This part holds a NEMA 17 stepper in line with a gearbox and houses the coupling between them. Distances run from the gearbox-side disc's face, along the motor's axis. The disc has a 30 mm bore and M4 threads at ±25 mm across and ±12 mm up. The input shaft ends at 12 mm. The coupling, 19 mm in diameter, spans 4 to 29 mm, with set screws at 8 and 25 mm that must be reached from one side after assembly. The motor is 42.3 mm square, with a 22 mm pilot, four M3 threads 4.5 mm deep on a 31 mm square, and a 24 mm shaft. A connector box is screwed to the other side by two M2.5 screws, 3.5 mm along and 4.5 mm either side of a line 3 mm below the axis. The torque is 0.42 N m; 300 a year.

The length follows from the shafts: 12 mm to the end of the input shaft, 2 mm of gap and 24 mm of motor shaft make 38 mm.

I mill it from 6061 bar as a closed block with a 22 mm bore, which takes the motor's pilot and leaves 1.5 mm around the coupling. A 29.96 mm boss centres it in the disc.

The motor goes on first. Its M3 screws sit at the bottom of 6.5 mm counterbores, 26 mm deep, which leaves 12 mm under their heads; M3 × 16 screws then enter the motor by 4 mm. The long M4 screws to the disc must go in with the motor in place, so the block is 60 mm wide: at ±25 mm their 7 mm heads just pass the motor's sides. It is 42 mm high.

Two 5 mm holes in one side let a key reach the coupling's set screws. The opposite side has M2.5 threads 7 mm deep for the box.

The part in CadQuery (millimetres):

```python
"""Motor mount."""

import cadquery as cq

CORNER, EDGE = 1.5, 0.5  # chamfers of upright corners and of edges
CLEAR = {2.5: 2.9, 3: 3.4, 4: 4.5, 5: 5.5, 6: 6.6}  # ISO 273 clearance holes
FLANGE_X = 45
DISC_T, DISC_BORE, BOSS_H, FIT = 10, 30, 2, 0.04  # FIT: play of a spigot
MOUNT_W, MOUNT_H, MOUNT_L, MOUNT_CORNER = 60, 42, 38, 5
MOUNT_PITCH, MOUNT_SINK_D, MOUNT_SINK_H = (50, 24), 7.5, 6
MOTOR_GRIP, MOTOR_SINK_D = 12, 6.5  # under the motor screws' heads
MOTOR_PITCH = 31
PILOT_D = 22
MOUNT_X = FLANGE_X + DISC_T
COUPLING_L = 25
COUPLING_HUB = 8
COUPLING_X, KEY_HOLE = MOUNT_X + 4, 5  # a key reaches each set screw through the mount's +X side
COUPLING_SETS = (COUPLING_HUB / 2, COUPLING_L - COUPLING_HUB / 2)
KEY_HOLES = [COUPLING_X - MOUNT_X + along for along in COUPLING_SETS]
BOX_DROP = 3
BOX_SCREW_X, BOX_SCREW_PITCH, BOX_THREAD = 3.5, 9, 7  # thread depth


def grid(dx, dy):
    return [(i * dx / 2, j * dy / 2) for i, j in ((1, 1), (-1, 1), (-1, -1), (1, -1))]


BOX_HOLES = [(BOX_SCREW_X, s * BOX_SCREW_PITCH / 2) for s in (-1, 1)]


def block(width, length, height, corner=CORNER):
    """A block with chamfered corners and edges."""
    return (
        cq.Workplane("XY")
        .box(width, length, height, centered=(True, True, False))
        .edges("|Z")
        .chamfer(corner)
        .faces("<Z or >Z")
        .edges()
        .chamfer(EDGE)
    )


boss = cq.Workplane("XY").circle((DISC_BORE - FIT) / 2).extrude(-BOSS_H)  # centres in the disc

mount = (
    block(MOUNT_W, MOUNT_H, MOUNT_L, MOUNT_CORNER)
    .union(boss)
    .faces("<Z")
    .edges()
    .chamfer(EDGE)
)
mount = (
    mount.copyWorkplane(cq.Workplane("XY", origin=(0, 0, MOUNT_L)))
    .hole(PILOT_D)
    .pushPoints(grid(*MOUNT_PITCH))
    .cboreHole(CLEAR[4], MOUNT_SINK_D, MOUNT_SINK_H)
)
mount = (
    mount.copyWorkplane(cq.Workplane("YX"))
    .pushPoints(grid(MOTOR_PITCH, MOTOR_PITCH))
    .cboreHole(CLEAR[3], MOTOR_SINK_D, MOUNT_L - MOTOR_GRIP)
)
mount = (
    mount.copyWorkplane(cq.Workplane("ZY", origin=(-MOUNT_W / 2, -BOX_DROP, 0)))
    .pushPoints(BOX_HOLES)
    .hole(2.5, BOX_THREAD)
)
mount = (
    mount.copyWorkplane(cq.Workplane("YZ", origin=(MOUNT_W / 2, 0, 0)))
    .pushPoints([(0, z) for z in KEY_HOLES])
    .hole(KEY_HOLE, MOUNT_W / 2)
)

result = mount
```
